Close the spring end of a small air valve.

The valve block's end face is 27 mm wide and 40 mm high; its centre is the datum. The spool's 12 mm bore opens 3 mm above it. Two M3 threads, 8 mm deep, lie at (−9.4, 15) and (9.4, −15), counted to the left and upward as one faces the end, and M3 × 10 pan-head screws are in stock, heads 5.6 mm wide and 2.4 mm high.

The spool comes flush with the face at the end of its stroke, and air must still reach its whole end. A return spring of 4.7 mm outside diameter needs a seat 4 mm beyond the face, in line with the bore. The joint is sealed by an O-ring, 14 × 1.5 mm, against air at 8 bar. The outside gets splashed and is in plain view. Volume: 6,000 a year.

Seal groove, spring seat and screw seats all lie in the direction of draw, so a small zinc die casting forms them together. Black paint protects it.

It covers the block's 27 × 40 mm end and is 6 mm thick. The O-ring's groove is 1.15 mm deep, a squeeze of 23%. Inside it the face is set back 0.3 mm, so the spool's end never closes off its own air. The spring's pocket is 5 mm wide at its floor and 4 mm deep.

Air on the 17 mm ring pushes with 0.8 × 227 mm² = 182 N. The bore lies nearer the upper screw, which takes about 104 N of it; the lower takes 78 N. The screw heads sit in recesses 2.5 mm deep, flush with the outside, and 6.5 mm of thread enters the block. Two hollows, 4 mm deep, thin the solid areas above and below the seal, so the casting cools evenly.

The part in FreeCAD (millimetres):

```python
"""Rear cover."""

import math

import FreeCAD as App
import Part
from FreeCAD import Vector

X = Vector(1, 0, 0)
BLOCK_W = 27
BLOCK_H = 40
SPOOL_AT = (0, 3)
SPRING_POCKET = 4
END_SCREWS = [(-9.4, 15), (9.4, -15)]
COVER_T = 6
COVER_SEAT = 3.5
PLATE_R = 1.5
M3_CLEAR = 3.4


def turned(profile, y, z):
    """Revolves a closed outline of (radius, place along the axis) about the line along X through (y, z)."""
    points = [Vector(along, y + r, z) for r, along in profile]
    outline = Part.Face(Part.makePolygon(points + points[:1]))
    return outline.revolve(Vector(0, y, z), X, 360)


def rounded_rectangle(x, y, z, wide, high, radius):
    """Outline across X, centred on (y, z)."""
    a, b = wide / 2 - radius, high / 2 - radius
    corners = [(a, b, 0), (-a, b, 90), (-a, -b, 180), (a, -b, 270)]

    def on_corner(corner, turn):
        cy, cz, start = corner
        angle = math.radians(start + turn)
        return Vector(x, y + cy + radius * math.cos(angle), z + cz + radius * math.sin(angle))

    edges = []
    for i, corner in enumerate(corners):
        end = on_corner(corner, 90)
        edges.append(Part.Arc(on_corner(corner, 0), on_corner(corner, 45), end).toShape())
        edges.append(Part.LineSegment(end, on_corner(corners[(i + 1) % 4], 0)).toShape())
    return Part.Wire(edges)


def tapered_block(y, z, wide, high, radius, depth, taper):
    """Rounded block from x = 0 down to -depth, narrowing by the taper angle on every side."""
    inset = depth * math.tan(math.radians(taper))
    top = rounded_rectangle(0, y, z, wide, high, radius)
    bottom = rounded_rectangle(-depth, y, z, wide - 2 * inset, high - 2 * inset, radius - inset)
    return Part.makeLoft([top, bottom], True, True)


cover = tapered_block(0, 0, BLOCK_W, BLOCK_H, PLATE_R, COVER_T, 1.5)
cover = cover.cut(turned([(0, 0), (8.8, 0), (8.7, -1.15), (6.8, -1.15), (6.7, -0.3), (2.8, -0.3), (2.5, -SPRING_POCKET), (0, -SPRING_POCKET)],
                         *SPOOL_AT))  # O-ring groove and spring pocket
for y, z in END_SCREWS:
    cover = cover.cut(turned([(0, 0), (M3_CLEAR / 2, 0), (M3_CLEAR / 2 + 0.15, -COVER_SEAT), (3, -COVER_SEAT), (3.15, -COVER_T), (0, -COVER_T)], y, z))
# cored out
for y, z, wide, high in ((-3.5, -12.7, 15.5, 10), (3.5, 15.7, 15.5, 4)):
    core = tapered_block(y, z, wide, high, 1.5, SPRING_POCKET, 4)
    floor_edges = [e for e in core.Edges if e.CenterOfMass.x < -SPRING_POCKET + 0.01]
    cover = cover.cut(core.makeFillet(0.6, floor_edges))

result = cover
Part.show(result)
```
